- **Job:** a spring-loaded catch at the end of a knee drive's arm. The brace's shank bar presses it back as the drive is put on; it then springs out beside the bar and pushes it to bend the knee.
- **Datum:** the bar's outer face, z = 0, positive away from the leg. The bar is 5 mm thick.
- **Guide:** a reamed bore of 6.05 mm from z 0.5 to z 14.3, closed at the top by a plate.
- **Spring:** 4.5 mm outside diameter, 9 mm long as fitted, with its far end at z 16.8.
- **Release:** a lever pulls on a 3 mm cross pin, at z 5.5 when the catch is out. The cross pin also ends the outward travel.
- **Travel:** 4 mm. Drawn back, nothing may stand out of the guide.
- **Load:** 140 N sideways from the bar.
- **Quantity:** 100 a year, in indoor use with sweat.

Drawn back 4 mm, the tip must be level with the guide's mouth at z 0.5. So it stands at z -3.5 when out, and covers 3.5 of the bar's 5 mm.

With the load midway along that length, bending at the guide's mouth is 140 N x 2.25 mm over 21 mm3, about 15 MPa. A 6 mm pin in plain 303 stainless is ample, and its 0.05 mm of play lets a light spring move it.

The upper end is at z 10.3, so it meets the plate after exactly 4 mm and protects the spring. A pocket 4.8 mm wide and 2.5 mm deep brings the spring's seat to z 7.8, where its fitted length needs it. A reamed cross hole at z 5.5 holds the 3 mm pin by a press fit. The tip has a small chamfer. Everything but the cross hole is turned in line.

CAD program (FreeCAD, mm):

```python
"""Shank pin. The bar presses it back as the unit goes on; it springs out beside the bar when the arm turns. The release lever draws it back by its cross pin."""

import FreeCAD as App
import Part
from FreeCAD import Vector

ARM_IN = 14.3
DOWEL_D = 3
DOWEL_FIT = 0.02
SHANK_PIN_D = 6
PIN_OUT = 3.5
PIN_TRAVEL = 4
PIN_FLOOR = 7.8
CROSS_PIN_Z = 5.5
SPRING_POCKET_D = 4.8

PIN_TOP = ARM_IN - PIN_TRAVEL


def shank_pin_blank():
    r, pocket = SHANK_PIN_D / 2, SPRING_POCKET_D / 2
    tip = Part.makeCone(r - 0.3, r, 0.3, Vector(0, 0, -PIN_OUT))
    body = Part.makeCylinder(r, PIN_TOP + PIN_OUT - 0.3, Vector(0, 0, 0.3 - PIN_OUT))
    spring_pocket = Part.makeCylinder(pocket, PIN_TOP - PIN_FLOOR + 1, Vector(0, 0, PIN_FLOOR))
    return body.fuse(tip).cut(spring_pocket)


cross_hole = Part.makeCylinder((DOWEL_D - DOWEL_FIT) / 2, SHANK_PIN_D + 2, Vector(0, -SHANK_PIN_D / 2 - 1, CROSS_PIN_Z), Vector(0, 1, 0))

result = shank_pin_blank().cut(cross_hole)
Part.show(result)
```
